The bowls of a parts feeder swing on packs of leaf springs. At each end of a pack, this part presses the leaves onto a machined seat.

- Datum: the line through the two M6 threads of a seat, which are 12 mm apart across the leaf. The screw heads measure 10 mm.
- A pack is two leaves of up to 2.5 mm, 24 mm wide. It ends 10 mm beyond the datum line.
- The screw lines at the two ends of a pack are 88 mm apart. The springs are tuned to bend over exactly 68 mm between them, shared equally by both ends.
- The leaves bend 0.27 mm each way at 100 Hz. The moment at each end is 2 × 6EIδ/L² = 2 × 6 × 206,000 × 31 × 0.27 / 68², about 4.5 N m.
- Dry indoor air, two shifts a day.
- 1,440 a year, fitted with hand tools.

What matters here is where the leaf starts to bend. Stiffness goes with the cube of the free length, so 1 mm too much on 68 mm would make the spring over 4% softer. Two 10 mm screw heads alone would grip in two spots and leave that length undefined.

The clamp is a plate 20 mm high, so each straight edge lies 10 mm from the screws. Two of them leave 88 − 20 = 68 mm between their edges. It is as wide as the leaf, 24 mm, and ends flush with it.

The edge has to hold back about 4.5 N m / 10 mm = 450 N, 100 times a second. Through 4 mm of plate the pull of the screws spreads only 2 to 4 mm beyond their heads, so it ends 1 to 3 mm short of the edge. The plate's own stiffness doesn't make up for it: on the 5 mm that stand out beyond the heads, 450 N bend it by 450 × 5³ / (3 × 206,000 × 128) = 0.0007 mm, at 35 MPa. Left free over the last 2 mm, the two leaves would bend no more than that: 4,500 × 2² / (2 × 2 × 206,000 × 31) = 0.0007 mm. So when they bend toward the plate, they start at least 1 mm too far in at each end. That makes 70 mm instead of 68, and the pack 1 − (68 / 70)³ = 8% softer on that half of its swing.

As drawn, the clamp therefore misses the 68 mm. It must be 10 mm thick: the pull then spreads 6 to 10 mm beyond the heads, past the edge. The screws become M6 × 30 instead of M6 × 25, to reach as deep into their threads.

The plate itself doesn't flex as a spring, so mild steel S235 will do, laser-cut, tumbled and blackened. The two 6.6 mm holes lie on its middle line, so it can't be fitted the wrong way round.

CAD program (build123d, mm):

```python
"""Bowl leaf clamp."""

from build123d import *

UP = (0, 0, 1)
HOME = Location()
CUT = Mode.SUBTRACT


def about(middle, size):
    return middle - size / 2, middle + size / 2


def mid(span):
    return sum(span) / 2


def facing(at, way, x=None):
    return Plane(origin=at, z_dir=way, x_dir=x).location


CLEARANCE = {3: 3.4, 4: 4.5, 5: 5.5, 6: 6.6, 8: 9, 10: 11}
LEAF_SIZE = (24, 2.5, 108)
LEAF_CLAMP = (4, 20)
LEAF_SCREWS = about(0, 12)


def grid(way, xs, ys, zs):
    xs, ys, zs = [v if isinstance(v, (list, tuple)) else [v] for v in (xs, ys, zs)]
    return [facing((x, y, z), way) for x in xs for y in ys for z in zs]


def boss(d, span, seats=(HOME,), mode=Mode.ADD):
    """A round of diameter d along the z of each seat."""
    with Locations(*(seat * Pos(0, 0, mid(span)) for seat in seats)):
        Cylinder(d / 2, abs(span[1] - span[0]), mode=mode)


def bore(d, span, seats=(HOME,)):
    boss(d, span, seats, CUT)


def outline(corners):
    """A sketch through corners (u, v) or (u, v, radius)."""
    turning = sum(a[0] * b[1] - a[1] * b[0] for a, b in zip(corners, [*corners[1:], corners[0]]))
    with BuildSketch() as sketch:
        Polygon(*(c[:2] for c in (corners if turning > 0 else corners[::-1])), align=None)
        for u, v, radius in (c for c in corners if len(c) == 3):
            fillet(sketch.vertices().sort_by_distance((u, v, 0))[0], radius)
    return sketch.sketch


def oblong(us, vs, radius=0):
    return outline([(u, v, radius) if radius else (u, v) for u, v in ((us[0], vs[0]), (us[1], vs[0]), (us[1], vs[1]), (us[0], vs[1]))])


def pad(sketch, axis, span, mode=Mode.ADD, at=HOME):
    """Extrudes a sketch over a span of the axis. Its u, v are y, z along "x"; x, z along "y"; x, y along "z"."""
    plane = {"x": Plane.YZ.offset(min(span)), "y": Plane.XZ.offset(-max(span)), "z": Plane.XY.offset(min(span))}[axis]
    place = at * plane.location
    extrude(place * sketch, amount=abs(span[1] - span[0]), dir=Plane(place).z_dir, mode=mode)


thickness = LEAF_CLAMP[0]

with BuildPart() as part:
    pad(oblong(about(0, LEAF_SIZE[0]), about(0, LEAF_CLAMP[1]), 2), "z", (0, thickness))
    bore(CLEARANCE[6], (0, thickness), grid(UP, LEAF_SCREWS, 0, 0))

result = part.part
```
